A glue head hangs from a robot's flange on a flat aluminium spine, 19 mm thick and only 50 mm wide over most of its length, which bends too easily across its face. Design the stiffener for its back. Distances run down from the adapter plate that the spine hangs from: the spine has M8 threads at 44, 144, 384 and 514 mm, and a further M8 screw passes through at 249 mm into a pump bracket in front. The adapter offers one M8 screw from above, 34.5 mm behind the spine's back. At 544 mm the spine steps aside. Quick moves load the head with about 400 N, some 500 mm down, and it should give less than 1 mm. Cables pass behind. 400 a year.

Depth behind the plate is what counts. A bar of 19.05 x 44.45 mm, set on edge, makes a T with the 50 mm spine. Its second moment rises from 28,800 to 620,000 mm⁴. Taken as one section, the T gives 400 x 500³ / (3 x 69,000 x 620,000) = 0.4 mm under the load, against 8 mm for the bare spine.

That section is a stock size of 6061-T6 flat bar, so the rib is only sawn to 540 mm, then drilled and tapped in a jig. It ends 4 mm before the spine steps aside.

Five 9 mm holes run through the full depth, so the screws go in from the back and clamp rib and spine together. The one at 249 mm holds the bracket as well. An M8 thread, 21 mm deep in the top end, ties the rib to the adapter near its rear edge, where the bending pulls hardest. Powder coat finishes it.

The model, in CadQuery:

```python
"""Spine rib.

z = 0 is the robot's flange, 16 mm above the adapter's underside, from which the brief's distances run down; z points up.
y = 0 is the middle of the spine's thickness, and +y points to its back.
"""

import math
import cadquery as cq

PITCH = {3: 0.5, 4: 0.7, 5: 0.8, 6: 1, 8: 1.25, 10: 1.5, 12: 1.75, 16: 2, 24: 3}
CLEAR = {3: 3.4, 4: 4.5, 5: 5.5, 6: 6.6, 8: 9, 10: 11, 12: 13.5, 16: 17.5, 24: 28}
ADAPTER_T = 16
SPINE_T = 19.05
RIB_X, RIB_H, RIB_END = 42, 44.45, -556  # a bar on the spine's back makes a T of it
RIB_SCREW, RIB_SCREWS = (RIB_X, 44), [(RIB_X, z) for z in (-60, -160, -400, -530)]
BRACKET_SCREWS = [(RIB_X, -265), (64, -265)]


def tapped(d, depth, point=140):
    """A tapped hole's tool, opening at z = 0 and running down."""
    pitch = PITCH[d]
    drill, drill_depth = round(d - pitch + 0.01, 1), math.ceil(depth + 2 * pitch)
    tip = drill / 2 * math.tan(math.radians(90 - point / 2))
    return (
        cq.Workplane("XZ")
        .polyline([
            (0, -drill_depth - tip),
            (drill / 2, -drill_depth),
            (drill / 2, -depth),
            (d / 2, -depth),
            (d / 2, 0),
            (0, 0),
        ])
        .close()
        .revolve(360, (0, 0, 0), (0, 1, 0))
    )


SPINE_FRONT = -SPINE_T / 2
RIB_BACK = RIB_H - SPINE_FRONT

rib = (
    cq.Workplane("XY")
    .box(SPINE_T, RIB_H, -ADAPTER_T - RIB_END, centered=(True, False, False))
    .translate((RIB_X, -SPINE_FRONT, RIB_END))
)

# Adapter thread
rib = rib.cut(tapped(8, 21).translate((*RIB_SCREW, -ADAPTER_T)))

# Screw holes
screw_holes = (
    cq.Workplane("XZ", origin=(0, RIB_BACK, 0))
    .pushPoints(RIB_SCREWS + BRACKET_SCREWS[:1])
    .circle(CLEAR[8] / 2)
    .extrude(RIB_H + 1)
)
rib = rib.cut(screw_holes)

result = rib
```
